The lift gear in a robot's elbow swings out through slots in its housing, at the height of guests' hands. Close the housing so that no finger gets to the teeth. One robot a year.

Datum is the centre of the housing's top face, which measures 75.2 × 62.5 mm and is open inside. M4 threads lie 32.5 mm along and 26 mm across from the centre, one in each corner. Both end faces have a slot 16 mm wide, running from the top to 54 mm down.

The gear is 12.7 mm thick and turns about an axis across the housing, 20 mm below the top. It sweeps 42.1 mm from that axis, so it stands up to 4.5 mm out of the ends. On one end face sits a motor flange, 62 mm across and 8 thick, centred 69.6 mm below the top. On the other, at the same height, sits a bearing cap, 40 mm across; with its screw heads it stands 4.7 mm out.

Beer may drip on it. It has to come off for greasing.

One sheet can shut the top and both slots. A flat plate the size of the housing takes four M4 screws, and from its ends two tongues bend down as skirts.

The skirts' middle planes stand 45 mm from the centre. Their inner faces are then at 44.2, which leaves the gear's teeth 2.1 mm. At the sides a gap of 6.6 mm stays open, and ISO 13857 asks for 20 mm behind a slot of 6 to 8 mm. Skirts 30 mm wide would cover the 16 mm slot, but the gear would be only 8.7 mm behind their edges, and a fingertip could reach the teeth. So they are 53 mm wide, which puts their edges 20 mm beyond the gear's sides.

On the free end a fingertip can come up behind the skirt beside the bearing cap, and the teeth stand out down to 39 mm. A skirt 48 mm deep would end only 9 mm below them, so this one is 60 mm deep and ends 21 mm below. It passes the cap's screw heads with 2 mm to spare.

On the motor's end the skirt has to stop at 36 in the middle, because the flange's top edge lies 38.6 mm down and would be in the way. A straight edge at that height would leave up to 17.5 mm open beside the middle. So the lower edge follows the flange's rim, 2.6 mm away from it. At the sides it ends square, 47 mm down, as the curve alone would leave two sharp points; the corners there are still less than 4 mm from the rim.

Only fingers load it, so 1.52 mm aluminium will do. 5052 bends without cracking, and laser cutting with two bends needs no tool of its own.

CAD program (build123d, mm):

```python
"""Housing lid."""

import math
from itertools import product as every
from build123d import *

X, Z = Vector(1, 0, 0), Vector(0, 0, 1)


def grid(*rows):
    return list(every(*rows))


def at_z(points, z):
    return [(x, y, z) for x, y in points]


CLEAR = {3: 3.4, 4: 4.5, 5: 5.5, 6: 6.6, 8: 9}
TUBE_L = 76.2
TUBE_W = 63.5
FACING = 0.5
HOUSING_L = TUBE_L - 2 * FACING
HOUSING_W = TUBE_W - 2 * FACING
HUB_HOLES = grid((-32.5, 32.5), (-26, 26))
HOUSING_LID_T = 1.52
SKIRT_X, SKIRT_W, SKIRT_DEPTHS = 45, 53, (60, 47)  # the skirts keep fingers 20 from the gear
FLANGE_D, FLANGE_Z, FLANGE_GAP = 62, -69.6, 2.6  # the motor's flange; the skirt above it follows its rim


def pegs(d, starts, way, length, mode=Mode.ADD):
    with Locations(*[Plane(p, z_dir=way) for p in starts]):
        Cylinder(d / 2, length, align=(Align.CENTER, Align.CENTER, Align.MIN), mode=mode)


def holes(d, starts, way, depth):
    pegs(d, starts, way, depth, Mode.SUBTRACT)


def strip(points, t, plane):
    """Section of a sheet bent along a centre line, with an inside radius of one thickness."""
    line = [Vector(*p) for p in points]
    ways = [(b - a).normalized() for a, b in zip(line, line[1:])]
    edges, ends = [], []
    for side in (t / 2, -t / 2):
        left = [Z.cross(way) * side for way in ways]
        start = last = line[0] + left[0]
        for k, corner in enumerate(line[1:-1]):
            a, b = ways[k], ways[k + 1]
            back = 1.5 * t * math.tan(math.radians(a.get_angle(b)) / 2)
            first, second = corner - a * back + left[k], corner + b * back + left[k + 1]
            edges += [Edge.make_line(last, first), Edge.make_tangent_arc(first, a, second)]
            last = second
        edges.append(Edge.make_line(last, line[-1] + left[-1]))
        ends.append((start, line[-1] + left[-1]))
    return plane * Face(Wire(edges + [Edge.make_line(p, q) for p, q in zip(*ends)]))


t = HOUSING_LID_T
with BuildPart() as lid:
    with BuildSketch():
        RectangleRounded(HOUSING_L, HOUSING_W, 3)
    extrude(amount=t)
    extrude(strip([(-SKIRT_X, -SKIRT_DEPTHS[0]), (-SKIRT_X, t / 2), (SKIRT_X, t / 2), (SKIRT_X, -SKIRT_DEPTHS[1])], t, Plane.XZ), SKIRT_W / 2, both=True)
    holes(FLANGE_D + 2 * FLANGE_GAP, [(SKIRT_X - t, 0, FLANGE_Z)], X, 2 * t)
    holes(CLEAR[4], at_z(HUB_HOLES, 0), Z, t)

result = lid.part
```
